Each end of a rail cart's track has two buffer stands, and this part ties one stand to the foundation. The stand is an upright 130 mm wide and 25 mm thick, with a 25 mm gusset running 700 mm back from it, both welded on top of this part. Measured from the upright's front face, the rail ends 103 mm ahead and partly in line with the stand. The buffer pushes the stand back with up to 40 kN, 475 mm above the foundation. The part lies on the foundation at the level of the rails' feet, is held by four M24 foundation bolts whose positions are open, and is buried under the workshop floor, whose surface is 107 mm above the foundation. We need 160 a year.

The push tries to tip the stand backwards, so the front bolts matter most. I let the plate run 70 mm past the stand at both ends: 25 + 700 + 140 = 865 mm long, which still stops 33 mm short of the rail.

The bolt holes lie 45 mm from the edges. The foundation presses back about 680 mm behind the front pair, which hold 40 kN x 475 / 680 = 28 kN, 14 kN a bolt, which is little for M24. A width of 280 mm puts the holes 95 mm either side of the gusset's middle, clear of the 130 mm upright, so a socket fits over the nuts.

At 25 mm thick, the front corners bend between bolt and upright at only about 25 MPa. That leaves 82 mm of floor above it. The holes are 30 mm, because bolts cast into concrete are easily 3 mm out, and a 26 mm hole would forgive an M24 bolt only 1 mm each way. Steel washers 8 mm thick go under the nuts to bridge the holes. They are 50 mm across with a 25 mm bore, so they still lap the hole's edge by 6 mm when a bolt is 3 mm out. The part is a flat plate in S235, laser cut with its holes, then welded under the stand and painted.

The part in build123d (millimetres):

```python
"""Buffer sole. The base plate of a buffer stand. Origin: the middle of its underside."""

from build123d import *

STAND_T = 25
STAND_FOOT = 700
SOLE_W, SOLE_TOE, ANCHOR_HOLE, ANCHOR_EDGE = 280, 70, 30, 45  # a sole is cast in under 82 of floor, and lifts by 28 kN at its toe when its buffer takes 40

# its holes go over four M24 bolts, cast 300 deep in the rails' foundation and up to 3 out of place; they are left out with that foundation,
# and so are their nuts and the washers, 50 across and 8 thick, that bridge the holes
length = STAND_T + STAND_FOOT + 2 * SOLE_TOE
with BuildPart() as sole:
    with BuildSketch():
        RectangleRounded(SOLE_W, length, STAND_T)
        with GridLocations(SOLE_W - 2 * ANCHOR_EDGE, length - 2 * ANCHOR_EDGE, 2, 2):
            Circle(ANCHOR_HOLE / 2, mode=Mode.SUBTRACT)
    extrude(amount=STAND_T)

result = sole.part
```
